Under a buoy's float, this part holds the sensor keel and passes the mooring's pull into four rods. Depths count from its upper face.

- It bears on the float's underside, flat from radius 106 to 130, round an opening of radius 101 that must flood freely.
- Four M5 rods at radius 115 on the diagonals. Their tubes stand up to 3.3 mm out of the float, in 18 mm weld beads.
- A guard pipe, bored to 104.4 mm, slides on from below and butts 10 mm down. Two crossed M6 bolts pass through it 24 and 31 mm down, at 20° and 110°.
- Four M5 screws from below, at radius 42 on the diagonals, carry the sensors; they reach up to 19 mm down.
- Four 5 mm leads rise at radius 27 to a cable joint on top, at radius 72 and 135°, with 2.9 mm screws 44 mm apart.
- Pull: 480 N, always under water. Yearly need: 100.

PVC does not corrode under water and routs cleanly from plate in two set-ups, with the cross holes drilled afterwards in a jig, which suits 100 a year without a mould.

The flange is a 190 mm square, 10 mm thick, scooped out on each side to leave four arms to the rods. Between them, gaps up to 36 mm wide let the float's opening flood. Each arm carries 120 N on a lever of 63 mm from the hub. The section there is 81 mm wide, so the stress is about 6 MPa.

A hub of 104 mm diameter and 30 mm length fits the pipe with 0.4 mm of play and has a 1 mm lead-in. Its 72 mm bore passes the leads and leaves a wall of 16 mm. That wall takes the M5 threads, 24 mm long, and backs the pipe where the cross bolts squeeze it.

Recesses of 19 x 4 mm on top clear the tubes and their weld beads.

The part in build123d (millimetres):

```python
"""Keel flange."""

import math
from build123d import *

CORNERS = (45, 135, 225, 315)
BOTTOM_Z = -254  # level of the flange's upper face under the float's deck; the part is drawn with that face at z = 0
PILOT_D = 2.3  # for 2.9 mm tapping screws
TIE_AT = 115
BEAD_ROOM_D, BEAD_ROOM = 19, 4  # recesses on top clear the ends of the rods' tubes and their weld beads
LEAD_IN = 1
JOINT_AT = 72
PANEL_JOINT, PROBE_JOINT = CORNERS[:2]
EARS = 22
GEAR_AT = 82  # default radius of on_frame; nothing here uses it
GUARD_BORED = 104.4
HUB_D, HUB_L, HUB_BORE = GUARD_BORED - 0.4, 30, 72
GUARD_BOLTS = ((20, 14), (110, 21))
FLANGE_W, FLANGE_T, FLANGE_R, FLOOD_R, FLOOD_AT = 190, 10, 14, 70, 135
SPACER_L = 60
SPACER_AT = 42
HOLDER_T = 18
HOLDER_SCREW_L = 100
HUB_Z = BOTTOM_Z - FLANGE_T - HUB_L
CLEAR = {2.9: 3.2, 4: 4.5, 5: 5.5, 6: 6.6}
DOWN = (Align.CENTER, Align.CENTER, Align.MAX)
FLIP = Rot(180, 0, 0)
OUTWARD = Rot(0, 90, 0)


def tan(degrees):
    return math.tan(math.radians(degrees))


def around(angles, place=Location()):
    """One place, repeated at angles about the buoy's axis."""
    return [Rot(0, 0, a) * place for a in angles]


EAR_SPOTS = [(0, -EARS), (0, EARS)]


def on_frame(angle, z=0, r=GEAR_AT):
    return Rot(0, 0, angle) * Pos(r, 0, z)


def rim(part, d, z):
    """The round edge of that diameter at that level."""
    return [e for e in part.edges().filter_by(GeomType.CIRCLE) if abs(2 * e.radius - d) < 0.01 and abs(e.arc_center.Z - z) < 0.01]


def tapped(place, d, pitch, thread, depth=None):
    """A hole to drill and tap: (place with z outward, thread, pitch, thread length, drilled depth)."""
    return place, d, pitch, thread, depth or thread + 3 * pitch


def cut_tapped(holes):
    """The hole at the thread's size, its core drill and the drill's point, for the open builder to subtract."""
    cutters = []
    for place, d, pitch, thread, depth in holes:
        core = round((d - pitch) * 20) / 40
        with BuildPart(mode=Mode.PRIVATE) as cutter:
            with BuildSketch(Plane.XZ):
                Polygon((0, 1), (0, -depth - core / tan(59)), (core, -depth), (core, -thread), (d / 2, -thread), (d / 2, 1), align=None)
            revolve(axis=Axis.Z)
        cutters.append(place * cutter.part)
    return cutters


def keel_flange_outline():
    """Four arms for the tie rods; water floods the hull's opening between them."""
    with BuildSketch(mode=Mode.PRIVATE) as outline:
        RectangleRounded(FLANGE_W, FLANGE_W, FLANGE_R)
        with PolarLocations(FLOOD_AT, 4):
            Circle(FLOOD_R, mode=Mode.SUBTRACT)
    return outline.sketch


def keel_flange_holes():
    """(place with z outward, diameter, depth) for the tie rods and the cable joint's screws."""
    return [*[(p, CLEAR[5], FLANGE_T + 2) for p in around(CORNERS, Pos(TIE_AT, 0, 0))],
            *[(on_frame(PROBE_JOINT, 0, JOINT_AT) * Pos(x, y, 0), PILOT_D, FLANGE_T + 2) for x, y in EAR_SPOTS]]


def bolt_ends(r, top):
    """Where the guard's bolts pass that radius, z outward: the heads' sides, then the nuts'. top is the level of the flange's underside."""
    return [Rot(0, 0, heading + side) * Pos(r, 0, top - down) * OUTWARD for side in (0, 180) for heading, down in GUARD_BOLTS]


def hub_holes():
    return [(p, CLEAR[6], (HUB_D - HUB_BORE) / 2 + 2) for p in bolt_ends(HUB_D / 2, -FLANGE_T)]


def keel_flange_threads():
    return [tapped(p, 5, 0.8, HOLDER_SCREW_L - HOLDER_T - SPACER_L + 2) for p in around(CORNERS, Pos(SPACER_AT, 0, HUB_Z - BOTTOM_Z) * FLIP)]


outline, threads = keel_flange_outline(), cut_tapped(keel_flange_threads())
with BuildPart() as flange:
    extrude(outline, amount=-FLANGE_T)
    Cylinder(HUB_D / 2, FLANGE_T + HUB_L, align=DOWN)
    chamfer(rim(flange, HUB_D, -FLANGE_T - HUB_L), LEAD_IN)
    Hole(HUB_BORE / 2)
    with PolarLocations(TIE_AT, 4, CORNERS[0]):
        Hole(BEAD_ROOM_D / 2, BEAD_ROOM)
    for place, d, depth in keel_flange_holes() + hub_holes():
        with Locations(place):
            Hole(d / 2, depth)
    add(threads, mode=Mode.SUBTRACT)

result = flange.part
```
